We need the two-pin socket through which a servo motor's brake gets its 24 V. It sits on a flat pad, 18.6 x 15.6 mm, on the aluminium brake housing and has to keep IP65.

Measured from the centre of the pad's top:
- An 8 mm hole leads down to the brake's contacts, which are 2.8 mm long and whose mouths are 8.2 mm below.
- Two M2 threads in the housing, at (6.9, -5.7) and (-6.9, 5.7).
- The customer's plug takes two 1.2 mm pins at 3.2 pitch. Its nose needs a mouth of 7.2 x 5.8, 5.2 deep, with a key 1 mm wide and 0.8 high on its +Y side, at x = -1.6. Its M2 screws come at (6.9, 5.7) and (-6.9, -5.7).
- Seal: O-ring 9 x 1.

The pins are supplied, 18.7 long, with a collar 1.9 across and 0.6 thick that begins 12.1 from the lower end. They must not bend in transit or touch the housing. One to a motor, 40,000 a year.

Sealing and insulation decide this part. I mould it in PBT-GF30 V0 round the two pins and two M2 inserts, so there is no leak path along a pressed-in pin.

The base covers the pad and is 3.6 mm thick, which buries the pins' collars and takes 3 mm inserts. Under it a groove 0.8 deep squeezes the 1 mm O-ring by a fifth. The groove ends at radius 5.8, and all four screw holes lie outside it, so none needs a seal of its own.

Two opposite corners are sunk to 1.5 mm for the fixing screws, so that their heads hardly rise above the base. The inserts for the plug's screws take the other two.

The shroud has 0.9 mm walls round the mouth and carries the key as a rib. The pins end 0.7 below its rim, which protects them in the parcel. Below the base a bush 7.8 across lines the housing's hole for 5 mm and keeps the pins off the metal.

CAD program (build123d, mm):

```python
"""Brake socket."""

import math
from build123d import *

RESIN_DRAFT = 0.6
M2_CLEAR = 2.4
LEAD_IN = 0.3
SEAL_DEPTH = 0.8
SEAL_WIDTH = 1.3
TERMINAL_TOP = 23.4
BRAKE_CONTACT = (1.9, 2.8)
BRAKE_SOCKET_AT = (9.6, 31.6, 58, -13)
BRAKE_SHROUD = (9, 7.6)
SHROUD_H = 5.2
SHROUD_T = 0.9
SHROUD_R = 1
POLARISER = (1, 0.8)
PIN_D = 1.2
PIN_PITCH = 3.2
PIN_UP = 4.5
BRAKE_BASE, BRAKE_BASE_R, BRAKE_EAR_T, BRAKE_HOLES = (18.6, 15.6, 3.6), 2, 1.5, (13.8, 11.4)
HEAD_ROOM, LEAD_HOLE, SOCKET_SEAL, SOCKET_BUSH = 4.8, 8, 9, 5
PIN_COLLAR, PIN_DOWN = (1.9, 0.6), BRAKE_SOCKET_AT[1] - TERMINAL_TOP + BRAKE_CONTACT[1] - 0.4
INSERT_D, INSERT_L = 3, 3
UP = (Align.CENTER, Align.CENTER, Align.MIN)


def tan(angle):
    return math.tan(math.radians(angle))


def station(z):
    return Plane.XY.offset(z)


def corners(width, depth):
    return [(x * width / 2, y * depth / 2) for x, y in ((1, -1), (-1, 1), (1, 1), (-1, -1))]


def row(count, pitch):
    return [(k - (count - 1) / 2) * pitch for k in range(count)]


def section(*points):
    """Half a section through the axis, from (radius, z) points."""
    with BuildSketch(Plane.XZ) as half:
        Polygon(*points, align=None)
    return half.sketch


def ring(bore, outside, start, end):
    return section((bore / 2, start), (outside / 2, start), (outside / 2, end), (bore / 2, end))


def rounded(plane, width, depth, radius, at=(0, 0)):
    with BuildSketch(plane) as outline:
        with Locations(at):
            RectangleRounded(width, depth, radius)
    return outline.sketch


BRAKE_PINS = row(2, PIN_PITCH)


def shroud(z, size):
    """The wall round a row of pins, with a rib that keys the plug."""
    inside = [side - 2 * SHROUD_T for side in size]
    with BuildPart() as wall:
        extrude(rounded(station(z), *size, SHROUD_R), amount=SHROUD_H, taper=RESIN_DRAFT)
        with BuildSketch(station(z + SHROUD_H)):
            RectangleRounded(*[side + 0.1 for side in inside], 0.4)
            with Locations((-PIN_PITCH / 2, inside[1] / 2)):
                Rectangle(POLARISER[0], 2 * POLARISER[1], mode=Mode.SUBTRACT)
        extrude(amount=-SHROUD_H, taper=RESIN_DRAFT, mode=Mode.SUBTRACT)
    return wall.part


def brake_pin_outline():
    """Pointed at both ends: the lower one finds its contact inside the shut housing."""
    pin, collar, top = PIN_D / 2, PIN_COLLAR[0] / 2, BRAKE_BASE[2] + PIN_UP
    low = (BRAKE_BASE[2] - PIN_COLLAR[1]) / 2
    return [(0, -PIN_DOWN), (pin - LEAD_IN, -PIN_DOWN), (pin, LEAD_IN - PIN_DOWN), (pin, low), (collar, low), (collar, low + PIN_COLLAR[1]),
            (pin, low + PIN_COLLAR[1]), (pin, top - LEAD_IN), (pin - LEAD_IN, top), (0, top)]


def make_brake_pin():
    with BuildPart() as pin:
        revolve(section(*brake_pin_outline()), Axis.Z)
    return pin.part


long, wide, high = BRAKE_BASE
ears, plug_screws = corners(*BRAKE_HOLES)[:2], corners(*BRAKE_HOLES)[2:]
bush, lean = LEAD_HOLE / 2 - 0.1, SOCKET_BUSH * tan(1)
with BuildPart() as socket:
    extrude(rounded(Plane.XY, long, wide, BRAKE_BASE_R), amount=high, taper=1)
    fillet(socket.edges().group_by(Axis.Z)[-1], 0.3)
    for x, y in ears:  # the corners are sunk for the screws' heads
        centre = (x + math.copysign(HEAD_ROOM / 2, x), y + math.copysign(HEAD_ROOM / 2, y))
        extrude(rounded(station(BRAKE_EAR_T), 2 * HEAD_ROOM, 2 * HEAD_ROOM, HEAD_ROOM / 2, centre), amount=high - BRAKE_EAR_T, mode=Mode.SUBTRACT)
    add(shroud(high, BRAKE_SHROUD))
    # the bush that lines the housing's hole, round the pins
    revolve(section((bush - 1.1, 0), (bush, 0), (bush - lean, -SOCKET_BUSH), (bush - 1.1 + lean, -SOCKET_BUSH)), Axis.Z)
    revolve(ring(SOCKET_SEAL, SOCKET_SEAL + 2 * SEAL_WIDTH, 0, SEAL_DEPTH), Axis.Z, mode=Mode.SUBTRACT)
    with Locations(*ears, *plug_screws):
        Hole(M2_CLEAR / 2)
    with Locations(*plug_screws):
        Cylinder(INSERT_D / 2, INSERT_L, align=UP, mode=Mode.SUBTRACT)
    with Locations(*[(x, 0) for x in BRAKE_PINS]):
        add(make_brake_pin(), mode=Mode.SUBTRACT)

result = socket.part
```
